This part links a key lock at the right of a server's front cover to a latch at the left. Datum: x right from the middle, z up, y back from the face.

It slides 5.5 mm right to unlock, under a rail at z = 18.3. Slotted posts, at most 48.5 mm apart, support it from z = 16.7, open to the rear from y = 9. The lock's crank pin, 3.6 mm thick, reaches y = 21.4. Locked, it stands at x = 164.2, z = 7; unlocked, at x = 169.7, z = 12.5.

The latch's top edge is at z = 12.3 and ends at x = -212.3. Locked, it may lift 1 mm at most, even under 60 N; unlocked, it must rise 6 mm freely. The latch box's front wall slopes back 15° near its end. If the latch is left up, a forced key pushes the bar against it with 120 N. 40,000 a year.

The bar is over 400 mm long and has to push as well as pull, so I stamp it from galvanised DX51D, 1.2 mm thick. The flat strip is 8.3 mm wide. Between posts 48.5 mm apart it would buckle only near 1,000 N, far above 120 N.

Two tabs, each 9 mm wide, fold down from the rear edge on one bend line. The left tab ends at z = 12.6, just over the latch. It covers the latch's end by about 3 mm when locked and stands 2.3 mm clear when unlocked. A 60 N lift goes up through the tab into the rail. With the play above the strip the latch lifts about 0.8 mm.

The right tab reaches lower and holds an upright slot, 4 mm wide and 9.7 mm long. The pin rises 5.5 mm in it while moving the bar the same distance sideways. The strip's left nose is cut back at 15 degrees to clear the sloping wall.

The model, in CadQuery:

```python
"""Lock bar. Drawn locked: the bolt tab hangs over the slider, the yoke takes the cam's pin, and the slotted posts on either side of it bear a forced key."""

from math import cos, radians, sin, tan
import cadquery as cq

PITCH = 7
COLUMN = PITCH * cos(radians(30))
WING = 15
FIT = 0.1
PLAY = 0.2
CATCH_TOP = 12.3
SLIDER_TOP = CATCH_TOP
LOCK_COLUMN, LOCK_ROW = 28, 1
LOCK_X, LOCK_Z = LOCK_COLUMN * COLUMN, LOCK_ROW * PITCH
THROW = 5.5
PIN_D = 3.6
BAR_T, BAR_R, BAR_FRONT, BAR_REAR, BAR_TOP, BAR_TIP, BAR_END = 1.2, 1, 9.2, 20.5, 18.1, -215.5, 197
BAR_TAB, BAR_CORNER, BAR_NOSE, BAR_PLAY, YOKE_X, YOKE_Z = 9, 0.6, 7, 0.4, LOCK_X - THROW, 2.5
BAR_BEND_Y, BAR_BEND_Z = BAR_REAR - BAR_T - BAR_R, BAR_TOP - BAR_T - BAR_R
BAR_EDGE, BOLT_Z = BAR_BEND_Y - BAR_CORNER - PLAY, SLIDER_TOP + PLAY + FIT


def bar_outline():
    """The bar's flat part from above; its nose follows the slope of the latch box's front wall."""
    bolt, left, right = BAR_TIP + BAR_TAB, YOKE_X - BAR_TAB / 2, YOKE_X + BAR_TAB / 2
    return [(BAR_TIP, BAR_FRONT + BAR_NOSE * tan(radians(WING))), (BAR_TIP + BAR_NOSE, BAR_FRONT), (BAR_END, BAR_FRONT), (BAR_END, BAR_EDGE), (right, BAR_EDGE),
            (right, BAR_BEND_Y), (left, BAR_BEND_Y), (left, BAR_EDGE), (bolt, BAR_EDGE), (bolt, BAR_BEND_Y), (BAR_TIP, BAR_BEND_Y)]


def bend(x):
    """The quarter turn from the flat part down into the tab at x."""
    outer = BAR_R + BAR_T
    c, s = cos(radians(45)), sin(radians(45))
    return (
        cq.Workplane("YZ", origin=(x, BAR_BEND_Y, BAR_BEND_Z))
        .moveTo(0, BAR_R)
        .lineTo(0, outer)
        .threePointArc((outer * c, outer * s), (outer, 0))
        .lineTo(BAR_R, 0)
        .threePointArc((BAR_R * c, BAR_R * s), (0, BAR_R))
        .close()
        .extrude(BAR_TAB / 2, both=True)
    )


bar = (
    cq.Workplane("XY", origin=(0, 0, BAR_TOP))
    .polyline(bar_outline())
    .close()
    .extrude(-BAR_T)
    .edges("|Z")
    .filter(lambda e: e.Center().y < BAR_EDGE + FIT)
    .fillet(BAR_CORNER)
)

for x, bottom in ((BAR_TIP + BAR_TAB / 2, BOLT_Z), (YOKE_X, YOKE_Z)):
    tab = (
        cq.Workplane("XY", origin=(x, BAR_REAR - BAR_T, bottom))
        .box(BAR_TAB, BAR_T, BAR_BEND_Z - bottom, centered=(True, False, False))
        .edges("|Y and <Z")
        .fillet(BAR_CORNER)
    )
    bar = bar.union(bend(x)).union(tab)

slot = (
    cq.Workplane("XZ", origin=(YOKE_X, BAR_REAR, LOCK_Z + THROW / 2))
    .slot2D(THROW + 2 * FIT + PIN_D + BAR_PLAY, PIN_D + BAR_PLAY, 90)
    .extrude(BAR_T)
)

result = bar.cut(slot)
```
